The carriage of a pneumatic traverse carries a lift unit at 500 mm/s and takes up to 390 N of thrust and about 340 N of braking. From the bore's axis and the carriage's middle, two ball blocks, 40 mm high and centred 28 mm each way, present their faces 35 mm forward, each with M3 threads at 28 x 30 mm; the lift's adapter bolts on 45 mm forward with M5 screws at 12 and 34 mm each way, the outer two with 9 mm sleeves; the barrel's underside is 20 mm down; and a driver, whose body ends 10 mm forward, brings a tang 28 mm wide, 29.5 to 35 mm down, with two M4 screws 15 mm apart, 21 mm forward. Absorbers strike 24.5 mm forward and 29 mm down, stop screws 39 mm forward at axis height, 52.5 mm from the middle; 100 a year.

Thrust and braking act below the barrel while the load hangs in front, so the carriage is an L: a web 10 mm thick in front of the ball blocks and a chin that reaches under the barrel with 0.6 mm to spare. One piece milled from 6061-T6 keeps the two square.

The blocks sit against a shoulder along the chin's top edge, which aligns both in one setting. Their eight screws lie in two grooves 3.2 mm deep, below the adapter's face. The M5 threads go right through the web: the inner two have the full 10 mm, twice their diameter, and the outer two have 7.9 mm behind their 2.1 mm sleeve seats, about 1.6 times, which is still enough in 6061-T6.

The tang fits a 28.1 mm slot, so its sides and not its screws pass the thrust.

At 104 mm long, each end is 0.5 mm short of the stop screws, and pressed steel pins fill that gap. Hardened M6 screws, sunk flush, take the absorbers' blows, since bare aluminium would dent. A 15 mm bevel takes weight off the chin.

The model, in CadQuery:

```python
"""Carriage."""

import cadquery as cq

POINT = 0.3  # height of a drill's point, in diameters


def span(width, middle=0):
    return middle - width / 2, middle + width / 2


BARREL_H = 40
RAIL_SEAT = -21
RAIL_H = 10
RAIL_FRONT = RAIL_SEAT - RAIL_H
CHIN_Y, CHIN_Z = -13, (-37, -20.6)
TANG_W = 28
TANG_TOP = -29.5
DRIVER_SCREWS = [(x, -21) for x in span(15)]
CARRIAGE_L, CARRIAGE_FRONT, CARRIAGE_WEB, CHIN_BEVEL = 104, -45, RAIL_FRONT - 4, 15
ABSORBER_Y, ABSORBER_Z, STOP_Y, STOP_PIN_OUT = -24.5, -29, -39, 0.5
BALL_UNIT_W = 40
BALL_UNIT_X = span(56)
BALL_SCREW_X = span(28)
BALL_SCREW_Z = 15
BALL_SCREW_Y = CARRIAGE_FRONT + 3.2
BALL_SCREWS = [unit + x for unit in BALL_UNIT_X for x in BALL_SCREW_X]
SLEEVE_D, SLEEVE_L = 9, 4  # centring sleeves in H7 seats
SLEEVE_SEAT = SLEEVE_L / 2 + 0.1
LEAD = 0.3


def end_holes(y, z, profile):
    """Like holes in both ends, from a profile of (depth, radius)."""
    hole = (
        cq.Workplane("XY", origin=(CARRIAGE_L / 2, y, z))
        .polyline([(-depth, r) for depth, r in profile])
        .close()
        .revolve(360, (0, 0), (1, 0))
    )
    return hole, hole.mirror("YZ")


# section with the bevelled chin, the guide seat and room for the barrel
body = (
    cq.Workplane("YZ")
    .polyline(
        [
            (CARRIAGE_FRONT + CHIN_BEVEL, CHIN_Z[0]),
            (CHIN_Y, CHIN_Z[0]),
            (CHIN_Y, CHIN_Z[1]),
            (CARRIAGE_WEB + 3, CHIN_Z[1]),
            (CARRIAGE_WEB + 3, -BALL_UNIT_W / 2),  # both blocks are pushed against its shoulder
            (CARRIAGE_WEB, -BALL_UNIT_W / 2),
            (CARRIAGE_WEB, BARREL_H / 2),
            (CARRIAGE_FRONT, BARREL_H / 2),
            (CARRIAGE_FRONT, CHIN_Z[0] + CHIN_BEVEL),
        ]
    )
    .close()
    .extrude(CARRIAGE_L / 2, both=True)
)

# slot for the driver
slot = (
    cq.Workplane("XZ")
    .moveTo(0, TANG_TOP - 10)
    .rect(TANG_W + 0.1, 20)
    .extrude(100, both=True)
)
body = body.cut(slot)

# screw grooves
grooves = (
    cq.Workplane("XZ", origin=(0, BALL_SCREW_Y, 0))
    .pushPoints([(0, z) for z in span(2 * BALL_SCREW_Z)])
    .rect(CARRIAGE_L + 10, 5.8)
    .extrude(10)
)
body = body.cut(grooves)

# ball unit screws
body = (
    body.copyWorkplane(cq.Workplane("XZ", origin=(0, BALL_SCREW_Y, 0)))
    .pushPoints([(x, z) for z in span(2 * BALL_SCREW_Z) for x in BALL_SCREWS])
    .hole(3.4)
)

# adapter screws, the outer two with sleeve seats
front = cq.Workplane("XZ", origin=(0, CARRIAGE_FRONT, 0))
body = (
    body.copyWorkplane(front)
    .pushPoints([(x, 0) for x in span(68)])
    .cboreHole(5, SLEEVE_D, SLEEVE_SEAT)
    .copyWorkplane(front)
    .pushPoints([(x, 0) for x in span(24)])
    .hole(5)
)
body = (
    body.faces("<Y")
    .edges("%CIRCLE")
    .edges(cq.selectors.RadiusNthSelector(-1))
    .chamfer(LEAD)
)

# driver screws
body = (
    body.copyWorkplane(cq.Workplane("XY", origin=(0, 0, CHIN_Z[1])))
    .pushPoints(DRIVER_SCREWS)
    .hole(4)
)

# anvils: M6 with a flat seat for the head
anvil_core, anvil_deep = 5, 18 + 2 * 1
anvils = end_holes(
    ABSORBER_Y,
    ABSORBER_Z,
    [
        (0, 0),
        (0, 11 / 2),
        (6, 11 / 2),
        (6, 6 / 2),
        (18, 6 / 2),
        (18, anvil_core / 2),
        (anvil_deep, anvil_core / 2),
        (anvil_deep + POINT * anvil_core, 0),
    ],
)

# stop pins: reamed, with a lead-in
pin_d, pin_core, pin_depth = 4.97, 4.8, 10 - STOP_PIN_OUT
stop_pins = end_holes(
    STOP_Y,
    0,
    [
        (0, 0),
        (0, pin_d / 2 + LEAD),
        (LEAD, pin_d / 2),
        (pin_depth, pin_d / 2),
        (pin_depth, pin_core / 2),
        (pin_depth + 1, pin_core / 2),
        (pin_depth + 1 + POINT * pin_core, 0),
    ],
)

for hole in (*anvils, *stop_pins):
    body = body.cut(hole)

result = body
```
